- Passes an occasional step from a selector wheel to a coarse selector: 72° each time a pin comes by, and locked at all other times.
- It turns freely on a steel shaft of 29.94 mm, which itself makes half a turn at nearly every tap change.
- The selector wheel's axis is 176 mm away. Its 16 mm pin runs on a radius of 112 mm and rests 37.5° before or after the line between the axes, where it must stand clear.
- A locking disc of 97 mm radius turns with the pin and is cut away beside it. Disc and pin both rise 10 mm from the wheel's face; the shaft has a shoulder 1 mm above that face.
- A pinion lies on the far side, with three countersunk M6 holes on a radius of 36 mm.
- The coarse selector asks for 15 N m here.
- 600 a year, running in oil at up to 105 °C.

A five-slot star gives 360 / 5 = 72° a pass. The shaft turns inside it at nearly every tap change while the star mostly stands still, so its bore is a bearing. Aluminium bronze runs well on steel there, and is hard enough for the slots.

The slots are 17 mm wide and end 1 mm beyond the pin's deepest point, which is 64 mm from the star's axis. There the pin pushes with 15 / 0.064 = 234 N, spread over 9 mm of its height. A thickness of 10 mm is ample.

Between the slots lie five arcs of 97.3 mm radius. They follow the locking disc with 0.3 mm of play, so the star cannot turn until the disc's cut-away part arrives.

The rim is 197 mm across. The resting pin is 110.6 mm from the star's axis, and so stands 4 mm clear.

A laser-cut blank is screwed down through the three M6 holes that later hold the pinion. Slots, arcs and bore are then milled in one holding, which keeps them true to each other.

CAD program (FreeCAD, mm):

```python
"""Star wheel."""

import math
import FreeCAD as App
import Part
from FreeCAD import Vector

SPINDLE_D = 30
DRIVER_X = -176
STAR_T = 10
SLOT_W = 17
LOCK_PLAY = 0.3
STAR_R, STAR_SLOTS, STAR_PIN_R, LOCK_R = 98.5, 5, 112, 97


def polar(r, angle):
    return r * math.cos(math.radians(angle)), r * math.sin(math.radians(angle))


def circle_of(r, count, start=0):
    return [polar(r, start + 360 * k / count) for k in range(count)]


STAR_SCREWS = circle_of(36, 3)


def boss(d, z0, z1, at=(0, 0)):
    return Part.makeCylinder(d / 2, z1 - z0, Vector(at[0], at[1], z0))


def oval(x0, x1, width, z0, z1):
    """A round-ended bar between two centres."""
    r = width / 2
    outline = Part.Wire([
        Part.LineSegment(Vector(x0, -r, z0), Vector(x1, -r, z0)).toShape(),
        Part.Arc(Vector(x1, -r, z0), Vector(x1 + r, 0, z0), Vector(x1, r, z0)).toShape(),
        Part.LineSegment(Vector(x1, r, z0), Vector(x0, r, z0)).toShape(),
        Part.Arc(Vector(x0, r, z0), Vector(x0 - r, 0, z0), Vector(x0, -r, z0)).toShape(),
    ])
    return Part.Face(outline).extrude(Vector(0, 0, z1 - z0))


def make_star_wheel():
    a, step = -DRIVER_X, 360 / STAR_SLOTS
    star = boss(2 * STAR_R, 0, STAR_T)
    for at in circle_of(a, STAR_SLOTS):
        star = star.cut(boss(2 * (LOCK_R + LOCK_PLAY), 0, STAR_T, at))
    slot = oval(a - STAR_PIN_R - 1, a, SLOT_W, 0, STAR_T)
    for k in range(STAR_SLOTS):
        star = star.cut(slot.rotated(Vector(0, 0, 0), Vector(0, 0, 1), step * (k + 0.5)))
    star = star.cut(boss(SPINDLE_D, 0, STAR_T))
    for at in STAR_SCREWS:
        star = star.cut(boss(6, 0, STAR_T, at))
    return star.removeSplitter()


result = make_star_wheel()
Part.show(result)
```
